- Holds two small distance sensors behind the end face of a pallet shuttle, one looking up at 7°, the other at 20°.
- Datum: the front face of a 3 mm steel tongue, 34 mm wide; x from its middle, heights from the shuttle's base plane.
- Sensors: cases 12 mm wide, centred on x = ±24, lenses 8 in front of the datum at height 133. Each has two M3 cross holes 25.4 apart, 19 behind the lens; one is 9.7 below the beam's line, the other 15.7 above it.
- A laser sensor sits on the tongue's front, with two M4 threads at x = ±10, height 131.
- Free space behind the tongue: 20 mm deep, heights 110 to 155.
- The angles must survive the removal of a sensor.
- 400 a year.

The angles should come from the part and not from the fitter. I use one aluminium block between the two sensors, milled from flat bar. It is 36 wide, so each sensor case lies flat against a flank. Each flank has a pair of M3 threads drilled square to it, and the pair is tilted by 7° on one side and 20° on the other. With two screws each, a replaced sensor returns to its angle within about 1°, which is the play of M3 screws in 3.4 mm holes 25.4 apart.

The 20° pair sets the thickness. Its two holes lie about 3.5 and 12 mm behind the tongue's back face, so 16 mm leaves metal on both sides. A height of 38 mm covers all four holes.

The block needs no fixings of its own. Two M4 screws pass through it and the tongue into the laser sensor, and clamp all three together. Their heads are sunk 5 mm. The M3 threads are 9 deep and pass above and below these screws.

The model, in OpenSCAD:

```openscad
// Sensor holder. Lies behind a bracket's tongue. x from the tongue's middle, y the height above the shuttle's base plane, z outward from the tongue's front face.

$fn = 96;
eps = 0.01;

SLANT_X = 24;
BRACKET_T = 3;
BRACKET_Y = 552;
LASER_SCREW = [10, 131];
SLANTS = [7, 20];  // degrees upward
SLANT_AT = [560, 133];  // the lenses' distance from the shuttle's middle (BRACKET_Y is that of the tongue's front face) and their height
SLANT_W = 12;  // the case's width
SLANT_HOLES = [[-9.7, -19], [15.7, -19]];  // the holes from the lens, upward and forward
HOLDER_W = 2 * SLANT_X - SLANT_W;
HOLDER_T = 16;
HOLDER_Z = [113, 151];
HOLDER_SUNK = 5;
PITCH = [[3, 0.5], [4, 0.7], [5, 0.8], [6, 1], [8, 1.25], [10, 1.5], [12, 1.75]];
CLEARANCE = [[3, 3.4], [4, 4.5], [5, 5.5], [6, 6.6], [8, 9], [10, 11]];
HEAD = [[3, 5.5], [4, 7], [5, 8.5], [6, 10], [8, 13], [10, 16]];
BOTH = [-1, 1];

back = -BRACKET_T - HOLDER_T;

// A hole down from the origin.
module drill(d, depth) {
    translate([0, 0, -depth]) cylinder(d = d, h = depth + eps);
}

// A blind thread, drilled three pitches deeper.
module tap(size, depth) {
    pitch = lookup(size, PITCH);
    drill(size, depth);
    drill(round(10 * (size - pitch)) / 10, depth + 3 * pitch);
}

module counterbore(size, depth, sunk) {
    drill(lookup(size, CLEARANCE), depth);
    drill(ceil(lookup(size, HEAD) + 1.5), sunk);
}

// The lens of the left or right inclined sensor, z along its beam.
module slant_place(s) {
    translate([s * SLANT_X, SLANT_AT[1], SLANT_AT[0] - BRACKET_Y])
        rotate([-SLANTS[s > 0 ? 1 : 0], 0, 0])
            children();
}

difference() {
    translate([-HOLDER_W / 2, HOLDER_Z[0], back])
        cube([HOLDER_W, HOLDER_Z[1] - HOLDER_Z[0], HOLDER_T]);

    for (s = BOTH) {
        translate([s * LASER_SCREW[0], LASER_SCREW[1], back])
            rotate([180, 0, 0])
                counterbore(4, HOLDER_T + eps, HOLDER_SUNK);

        slant_place(s)
            for (hole = SLANT_HOLES)
                translate([-s * SLANT_W / 2, hole[0], hole[1]])
                    rotate([0, s * 90, 0])
                        tap(3, 9);
    }
}
```
